This flange is the output of a robot's elbow drive: it passes torque from the drive's torque sensor to the next link. Datum is the face that the link lies on; "behind" means toward the drive.

- Link: 100 mm bore, located by two 6 mm dowels on a 115 mm circle at 11.25° and 168.75°.
- A split clamp with a 15° flank pulls from behind on a rim of 136 mm diameter, with about 40 kN.
- Torque sensor: rim face 11.5 mm behind, with a 101 mm bore. Fourteen M6 x 20 screws pass through flange and sensor on the 115 mm circle, at the remaining 22.5° steps.
- The sensor's hub screws reach forward to 1.5 mm behind the datum, within 66 mm diameter.
- A 20 mm steel tube for cables is held in the centre.
- In front: a 60 mm circuit board on three M2.5 screws, 53 mm circle. Two 3 mm lead seals at (37.5, 8.6) and (-37.5, -8.6).

Load is 380 Nm lasting, 840 Nm peak. One per robot, 300 a year.

Link pilot, clamp rim and tube seat must run true to each other, so I turn them in one chucking from 6061-T6 bar.

The rim is a wedge: 3.5 mm thick at 136 mm diameter and thicker toward its 129 mm neck, at the clamp's 15°. Closing the clamp therefore draws the link onto the face. A 7 mm nose centres the link, and a short spigot behind centres the sensor.

The back is hollowed to leave a web 8 mm thick. Its rear face lies 1 mm behind the datum, so the hub screws' heads clear it by 0.5 mm. The cable tube is pressed into the full 8 mm of the web.

The M6 heads sink 8 mm into the face, out of the link's way. If the two dowels carried 380 Nm alone, each would take 3.3 kN, or 117 MPa in shear. Their holes are reamed right through, in line with the sensor's.

CAD program (CadQuery, mm):

```python
"""Medium output flange. The datum, the face that the link lies on, is at Z = -7.5; Z points behind, toward the drive."""

import math
import cadquery as cq

GAP = 1  # between a housing and the joint ring that turns on it
HEAVY_SPLIT = 7.5  # from a housing to the face of the next link, under the joint ring
PITCH = {2.5: 0.45}
CLEARANCE = {6: 6.6}
HEAD_D = {6: 10, 10: 16}
SLIP = 0.02
LEAD_IN = 0.5

SENSOR_Z, HUB_Z, FLANGE_WEB = 4, 7, 8  # front faces of the torque sensor's rim and hub
CLAMP_FLANK = 15
SLIT_W = 4.5
GAUGE_HOLE_D = 3
SMALL_BOARD_SCREW_R = 26.5
SMALL_BOARD_SCREWS = (30, 150, 270)
FLANGE_PLACES = [22.5 * (k + 0.5) for k in range(16)]
LINK_DOWELS = (FLANGE_PLACES[0], FLANGE_PLACES[7])
INNER_BOLTS = [a for a in FLANGE_PLACES if a not in LINK_DOWELS]

split = HEAVY_SPLIT
flange_r = 68  # the rims that the clamp draws together
neck_r = 64.5  # behind those rims
pilot_r = 50  # flange in link
link_dowel = 6
inner_thread, inner_r = 6, 57.5  # flange and sensor to the inner race
inner_sink = 8
hub_thread, hub_bolt_r = 10, 25  # sensor to flexspline
hub_ring_t = 3
spoke_w = 30  # of the torque sensor
race_bore_r = 52.5
tube_r = 20 / 2  # bore of the wire tube's bearing

lip = (split - GAP - 0.5) / 2
flange_rim = lip + 0.5
rim_r = race_bore_r - 2
hub_r = hub_bolt_r + HEAD_D[hub_thread] / 2 + 1
web_z = HUB_Z - hub_ring_t - hub_thread - 0.5
nose_z = web_z - FLANGE_WEB
gauge_r = hub_r + 3.5


def polar(r, angle):
    return r * math.cos(math.radians(angle)), r * math.sin(math.radians(angle))


def bolt_circle(r, angles):
    return [polar(r, a) for a in angles]


def drill(points, z, d, depth):
    """Cutters for like holes that enter the front face at height z."""
    return cq.Workplane("XY", origin=(0, 0, z)).pushPoints(points).circle(d / 2).extrude(depth)


def rim_thickness(r):
    """The output flange's rim is a wedge."""
    return flange_rim + (flange_r - r) * math.tan(math.radians(CLAMP_FLANK))


nose_r, race_pilot_r, recess_r, top = pilot_r - SLIP, rim_r - SLIP, rim_r - 2.5, HUB_Z - 0.5
recess_chamfer = -1 - web_z
flange_profile = [
    (tube_r, nose_z),
    (nose_r - LEAD_IN, nose_z),
    (nose_r, nose_z + LEAD_IN),
    (nose_r, -split),
    (flange_r - LEAD_IN, -split),
    (flange_r, -split + LEAD_IN),
    (flange_r, rim_thickness(flange_r) - split),
    (neck_r, rim_thickness(neck_r) - split),
    (neck_r, SENSOR_Z),
    (race_pilot_r, SENSOR_Z),
    (race_pilot_r, top - LEAD_IN),
    (race_pilot_r - LEAD_IN, top),
    (recess_r, top),
    (recess_r, web_z + recess_chamfer),
    (recess_r - recess_chamfer, web_z),
    (tube_r + LEAD_IN, web_z),
    (tube_r, web_z - LEAD_IN),
]
flange = cq.Workplane("XZ").polyline(flange_profile).close().revolve(360, (0, 0), (0, 1))

rim = split + SENSOR_Z + 0.5

# race screws
race_screws = bolt_circle(inner_r, INNER_BOLTS)
flange = flange.cut(drill(race_screws, -split, CLEARANCE[inner_thread], rim))
flange = flange.cut(drill(race_screws, -split, HEAD_D[inner_thread] + 1, inner_sink))

# dowels
flange = flange.cut(drill(bolt_circle(inner_r, LINK_DOWELS), -split, link_dowel, rim))

# gauge leads
gauge_spots = [(side * gauge_r, side * (spoke_w + SLIT_W) / 4) for side in (1, -1)]
flange = flange.cut(drill(gauge_spots, nose_z, GAUGE_HOLE_D, FLANGE_WEB + 0.5))

# board screws
board_screws = bolt_circle(SMALL_BOARD_SCREW_R, [-a for a in SMALL_BOARD_SCREWS])
flange = flange.cut(drill(board_screws, nose_z, 2.0, 5.5 + 2 * PITCH[2.5]))
flange = flange.cut(drill(board_screws, nose_z, 2.5, 5.5))

result = flange
```
